A salon chair's seat drops on to its lifting post by hand and must come off again for service. Your part joins the two. Datum: the large end of the post's taper, 26 mm in diameter.

From there the post narrows at 1:13 over 45 mm. On its rear side is a sunk flat, 11.5 mm from the axis, 8 mm high and centred 6 mm above the datum, meant for locking the seat against turning and lifting. The seat's steel plate has its underside 64 mm above the datum. With the chair right down, the pump's cover is 12 mm below the datum.

Loads: 2,000 N down, 440 Nm of bending when someone perches on the front edge, and 20 Nm of twist. 2,000 a year.

The taper carries weight and bending, so the socket is a thick sleeve with a matching 1:13 bore, 26 mm at its mouth. The bore runs right through all 64 mm to the plate, which keeps it to one taper and leaves 19 mm free above the post.

I turn it from 44 mm bar in S235, because it is welded to the seat plate and the steel must weld well. The wall is 9 mm at the mouth. There 440 Nm gives about 60 MPa, leaving aside the loss at the screw hole, so strength isn't what sets the wall. The thread is: one M6 set screw, 6 mm above the mouth, finds 9 mm of thread.

The screw bears on the post's flat. It resists the twist, and the flat's upper shoulder stops the seat from lifting off. Loosened, it lets the seat go, though so slim a taper wedges under load and may need a tap from below. A 1 mm chamfer on the outer edge of the mouth removes the sharp corner. The socket is powder-coated after welding, with the bore and the M6 thread plugged: 0.08 mm of powder in so slim a taper would hold the seat about 2 mm high, and the screw has only 1 mm to spare above and below it on the flat.

The model, in FreeCAD:

```python
"""Socket."""

import FreeCAD as App
import Part
from FreeCAD import Vector

EDGE = 0.5
LIFT = 40
TUBE_Z = 117
BLOCK_H = 48
WELL_DEPTH = 48
RAM_D = 26
RAM_L = 278
TAPER, TAPER_L = 13, 45  # standard seat joint: 26 mm, taper 1:13
SOCKET_D = 44
SOCKET_SCREW_UP = 6
PLATE_Z = 454
BLOCK_Z = TUBE_Z + BLOCK_H
SLEEVE_Z = BLOCK_Z - WELL_DEPTH
RAM_Z = SLEEVE_Z + LIFT
SOCKET_Z = RAM_Z + RAM_L - TAPER_L
SOCKET_L = PLATE_Z - SOCKET_Z

foot = Part.makeCone(SOCKET_D / 2 - 2 * EDGE, SOCKET_D / 2, 2 * EDGE)
body = Part.makeCylinder(SOCKET_D / 2, SOCKET_L - 2 * EDGE, Vector(0, 0, 2 * EDGE))
bore = Part.makeCone(RAM_D / 2, (RAM_D - SOCKET_L / TAPER) / 2, SOCKET_L)
p = body.fuse(foot).cut(bore)
screw = Part.makeCylinder(3, SOCKET_D, Vector(0, 0, SOCKET_SCREW_UP), Vector(-1, 0, 0))  # M6

result = p.cut(screw).removeSplitter()
Part.show(result)
```
